A small water regulator is set by how far a spring is pressed. Please design the top piece that holds the setting screw.

The regulator's bonnet ends in a flat face 23 mm across with an M20 x 1 thread, 8 mm deep. Below the thread it opens into a room 37 mm across. From that face, the spring's upper end is 4.6 mm down. It is 9 mm in diameter and pushes with 2.3 N.

The setting screw is a bought hollow lock screw, M12 x 1 and 10 mm long, with a 6 mm hexagon. Its lower end bears on the spring. It must move 2 mm each way, by a key from above, and must never come out at the top. The space over the diaphragm has to breathe. When the foot lifts, an arm comes down to 16 mm above the bonnet's face. Water drips on it. Twelve a year.

The load is 2.3 N, so strength decides nothing. I turn the piece from acetal, which doesn't corrode and cuts clean fine threads.

Outside, 10 mm of M20 x 1 stem ends in a 2 mm relief under the head, so the head seats hard on the bonnet. The setting then depends only on the screw. The head is 25 mm across and 12 mm high, which leaves 4 mm under the arm. A spanner can neither tighten a smooth round head nor hold it while the lock screw is turned, so the upper 8 mm has two flats, 22 mm across.

Inside, M12 x 1 runs from the stem's lower end to 8 mm above the seat. The screw's top stands at 5.4 mm, so 2 mm upward is free. Above the thread the bore narrows to 11 mm and then to a 7.5 mm hole. The screw goes in from below, before the cap is fitted, and can't pass out at the top. The small hole admits the 6 mm key and lets the diaphragm breathe through the hollow screw. Left open, it also lets the drips run through the screw onto the diaphragm, and a dish round it can hold them there. So the top is flat, 21 mm across inside its rounded edge, and a self-adhesive membrane vent covers the hole. The vent is 12 mm across and 0.3 mm thick, which leaves 3.7 mm under the arm, and a new one goes on after each setting. Ordinary adhesive holds poorly on acetal, so the vent needs one made for low-energy plastics, on a top wiped with alcohol. Whether it stays on under the drips has to be tried on one cap first.

The model, in CadQuery:

```python
"""Regulator cap."""

import cadquery as cq

REG_CAP_D, REG_CAP_L = 25, 12  # screwed hard down, it stays 4 mm under the arm when the foot lifts
REG_THREAD_D = 20
REG_THREAD_L = 10
RELIEF_W = 2
RELIEF_D = 18.4
ADJUSTER_D = 12
ADJUSTER_TAPPED = 8
KEY_HOLE_D = 7.5  # a membrane vent, 12 mm across, covers it on the flat top
FLATS, FLATS_L = 22, 8  # for a spanner, on the head's upper part


def regulator_cap_profile():
    """z = 0 seats on the bonnet. Outside M20 x 1, inside M12 x 1; the key's hole also vents the diaphragm."""
    thread, core, roof = REG_THREAD_D / 2, (ADJUSTER_D - 1) / 2, ADJUSTER_TAPPED + 1.5
    head = REG_CAP_D / 2
    return (
        cq.Workplane("XZ")
        .moveTo(ADJUSTER_D / 2, -REG_THREAD_L)
        .lineTo(thread - 0.7, -REG_THREAD_L)
        .lineTo(thread, -REG_THREAD_L + 0.7)
        .lineTo(thread, -RELIEF_W)
        .lineTo(RELIEF_D / 2, -RELIEF_W)
        .lineTo(RELIEF_D / 2, 0)
        .lineTo(head - 0.4, 0)
        .lineTo(head, 0.4)
        .lineTo(head, REG_CAP_L - 2)
        .tangentArcPoint((head - 2, REG_CAP_L), relative=False)
        .lineTo(KEY_HOLE_D / 2, REG_CAP_L)
        .lineTo(KEY_HOLE_D / 2, roof)
        .lineTo(core, roof)
        .lineTo(core, ADJUSTER_TAPPED)
        .lineTo(ADJUSTER_D / 2, ADJUSTER_TAPPED)
        .close()
    )


# the spanner's flats
flats = (
    cq.Workplane("XY", origin=(0, 0, REG_CAP_L))
    .pushPoints([(s * (FLATS + REG_CAP_D) / 2, 0) for s in (-1, 1)])
    .box(REG_CAP_D, 2 * REG_CAP_D, 2 * FLATS_L)
)

result = regulator_cap_profile().revolve(360, (0, 0, 0), (0, 1, 0)).cut(flats)
```
